- This part joins the upper and lower skins of a small aircraft's left outer wing along the leading edge, from inside.
- Both skins are 0.8 mm aluminium and meet edge to edge at the foremost line.
- That line is straight. It runs 1,864 mm from the skin seam at the inner end (datum) to the winglet.
- In a section along the direction of flight, the outside nose radius above the line is 27 mm at the datum and 23 mm at the winglet. Below it, the radius is 10 mm falling to 5 mm.
- The wing's ribs begin 28 mm behind the line.
- The joint should be able to load the skins to their yield, about 145 MPa. It must keep out rain.
- The lower skin is in place first, and the upper skin closes the wing.
- We need 24 a year.

The joint has to carry 0.8 mm × 145 MPa = 116 N per mm of length, with no step outside. A strip bonded behind the seam does that.

I use the skins' own gauge and alloy, 0.8 mm 6061-T4. The strip is then as strong as what it joins, and in the T4 state it forms round the tight lower radius.

It reaches 20 mm from the leading edge on each side. The adhesive sees 116 / 20 = 5.8 MPa when the skin yields, and the edges stay ahead of the ribs at 28 mm.

The strip is formed from a laser-cut blank to the skins' inner shape, less 0.1 mm for adhesive. It is then trimmed and anodised for bonding. It is one piece about 1,845 mm long and stops short of both ends, clear of the next strip and the winglet. It has no holes, so the nose stays smooth, and tight along the strip. The seam has no strip behind it for 2 mm at the datum and 17 mm at the winglet, and left bare it would let in rain there. So I have both lengths filled with polysulphide sealant, worked into the seam and flush with the skins, once the upper skin is on. It must cure before the wing goes out in the rain.

The part in CadQuery (millimetres):

```python
"""Left outer nose strip.

X runs outboard along the leading edge from the strip's inner end, 2 mm outboard of the skin seam (datum). Y is up, Z points out of the leading edge.
The right strip is built first, with Y down, and then mirrored.
Beyond both ends of the strip the seam is filled with polysulphide sealant on assembly.
"""

import math
import cadquery as cq

SKIN = 0.8
BOND = 0.1  # bond line under the skins
LAP = 20
UPPER, LOWER = 1, -1
ROOT_Y = 2640
ROOT_ROW = (4250, 5600, 100, 110, 80)  # leading edge x, trailing edge x, chord z, depth above the chord, depth below
EDGE_HALF = 1  # half the thickness of a trailing edge
TIP_Y = 5725
TIP_ROW = (5865, 6905, 282, 84, 38)
WASHOUT = 18  # the tip's trailing edge stands this much higher than its leading edge
RIB_START = 2680
RIB_PITCH = 352
WING_SEAM = RIB_START + 4 * RIB_PITCH - 12  # just inboard of the fifth rib


def steps(a, b, count):
    return [a + (b - a) * k / count for k in range(count + 1)]


def zero_of(f, a, b):
    """Where f changes its sign between a and b."""
    below = f(a) < 0
    for _ in range(40):
        m = (a + b) / 2
        a, b = (m, b) if (f(m) < 0) == below else (a, m)
    return a


def foil(u):
    """Thickness of the aerofoil at u squared of its chord: 1 at a third of it."""
    return 1.5 * math.sqrt(3) * u * (1 - u * u)


def blunt(share):
    """Room for the seam at the leading edge, and for two skins at the trailing edge."""
    return BOND / 2 + EDGE_HALF * share


def wing_row(y):
    share = (abs(y) - ROOT_Y) / (TIP_Y - ROOT_Y)
    return [a + (b - a) * share for a, b in zip((*ROOT_ROW, 0), (*TIP_ROW, WASHOUT))]


def wing_point(y, u, side):
    lead, trail, z, above, below, twist = wing_row(y)
    depth = above if side > 0 else below
    return cq.Vector(
        lead + (trail - lead) * u * u,
        y,
        z + twist * u * u + side * (depth * foil(u) + blunt(u * u)),
    )


def sunk(y, u, side, depth):
    """The point of a section that lies depth under the surface."""
    point = wing_point(y, u, side)
    along = (wing_point(y, u + 1e-5, side) - point).normalized()
    across = wing_point(y + 0.01, u, side) - point
    normal = along.cross(across).normalized() * side
    square = cq.Vector(0, 1, 0)
    inward = square * normal.dot(square) - normal
    return point + inward * (depth / inward.dot(inward))


# X along the nose strip, Y down, Z out of the leading edge
y0, y1 = WING_SEAM + 2, TIP_Y - 15
first, last = (wing_point(y, 0, UPPER) for y in (y0, y1))
plane = cq.Plane(
    origin=first,
    xDir=last - first,
    normal=(wing_point(y1, 0.5, UPPER) - wing_point(y1, 0.5, LOWER)).cross(last - first),
)


def share(y, side, run):
    """Where a section is this far from the leading edge."""

    def excess(u):
        p = plane.toLocalCoords(plane.origin + wing_point(y, u, side) - wing_point(y, 0, side))
        return math.hypot(p.y, p.z) - run

    return zero_of(excess, 0, 0.4)


def section(y, depth):
    """The section round the leading edge, in the strip's plane."""
    lower, upper = (
        [sunk(y, share(y, side, run), side, depth) for run in steps(0, LAP, 8)[1:]]
        for side in (LOWER, UPPER)
    )
    edge = (sunk(y, 0, LOWER, depth) + sunk(y, 0, UPPER, depth)) * 0.5
    return [plane.toLocalCoords(p) for p in (*upper[::-1], edge, *lower)]


def trimmed(y, depth):
    """Its edges are cut along Z."""
    outside, points = (section(y, under + SKIN + BOND) for under in (0, depth))
    ways = [points[min(k + 1, len(points) - 1)] - points[max(k - 1, 0)] for k in range(len(points))]
    return [p + way * ((q.y - p.y) / way.y) for p, q, way in zip(points, outside, ways)]


def curve(points):
    return cq.Edge.makeSpline(points, parameters=list(range(len(points))))


def outline(y):
    """The thin section of the strip."""
    out, within = trimmed(y, 0), trimmed(y, SKIN)
    return cq.Wire.assembleEdges(
        [
            curve(out),
            cq.Edge.makeLine(out[-1], within[-1]),
            curve(within[::-1]),
            cq.Edge.makeLine(within[0], out[0]),
        ]
    )


strip = cq.Solid.makeLoft([outline(y) for y in steps(y0 - 40, y1 + 40, 4)])
length = round(plane.toLocalCoords(last).x)

right = cq.Workplane(obj=strip).intersect(
    cq.Workplane("XY").box(length, 200, 200, centered=(False, True, True))
)

result = right.mirror("XZ")
```
